The starter battery of our tracked mulcher stands on a flat steel deck under the nose. This part stops it from sliding when the machine climbs, brakes or hits a stump.

The battery is 315 mm long, fore and aft, 175 mm wide and 190 mm high. It weighs 22 kg, and its lower edges are rounded to 6 mm. Measured from the battery's middle, a hold-down strap 30 mm wide crosses it 59 mm ahead. The strap comes down on both sides with its inner faces 88 mm out, and its feet lie on the deck from there outward. The strap holds the battery down and sideways; fore and aft is this part's work.

Count on shocks of 5 g, some acid mist and washing water. The battery must lift straight out once the strap is off. 150 a year.

Fore and aft needs only two lips, so the part is a shallow channel: one strip of 3 mm S235 with two bends, laser cut and folded, then welded to the deck.

Between the lips are 317 mm, which leaves the battery 2 mm of play. A folded part needs that much: lips that lean in by 1° each take 2 × 33 × tan 1° = 1.2 mm at their tops, which leaves 0.8 mm. With a play of only 0.6 mm the battery would jam, 0.6 mm short of room. The inside bend radius is 3 mm, less than the battery's 6 mm edge, and the case sits flat on the floor.

At 5 g the battery pushes with 22 × 9.81 × 5 = 1,080 N. Its centre of mass is about 95 mm up, far above the lips, so it tips against the lip's top edge, 36 mm above the deck. At worst the bend sees 1,080 × 36 / (155 × 3² / 6) = 167 MPa, still under the steel's 235.

The strip is 155 mm wide, less than the battery. It ends 10.5 mm inside the strap's faces, which leaves room for the welds along the deck.

The model, in CadQuery:

```python
"""Battery cradle."""

import cadquery as cq

BATTERY = (315, 175, 190)
STRAP_T = 3
STRAP_FOOT = 36

half = BATTERY[0] / 2 + STRAP_T + 1  # play at each end, for lips that lean in by 1 degree
width = BATTERY[1] - 20

inside = (
    cq.Workplane("XY", origin=(0, 0, STRAP_T))
    .box(2 * (half - STRAP_T), width, STRAP_FOOT - STRAP_T, centered=(True, True, False))
    .faces("<Z")
    .edges("|Y")
    .fillet(STRAP_T)
)
cradle = (
    cq.Workplane("XY")
    .box(2 * half, width, STRAP_FOOT, centered=(True, True, False))
    .faces("<Z")
    .edges("|Y")
    .fillet(2 * STRAP_T)
    .cut(inside)
)

result = cradle
```
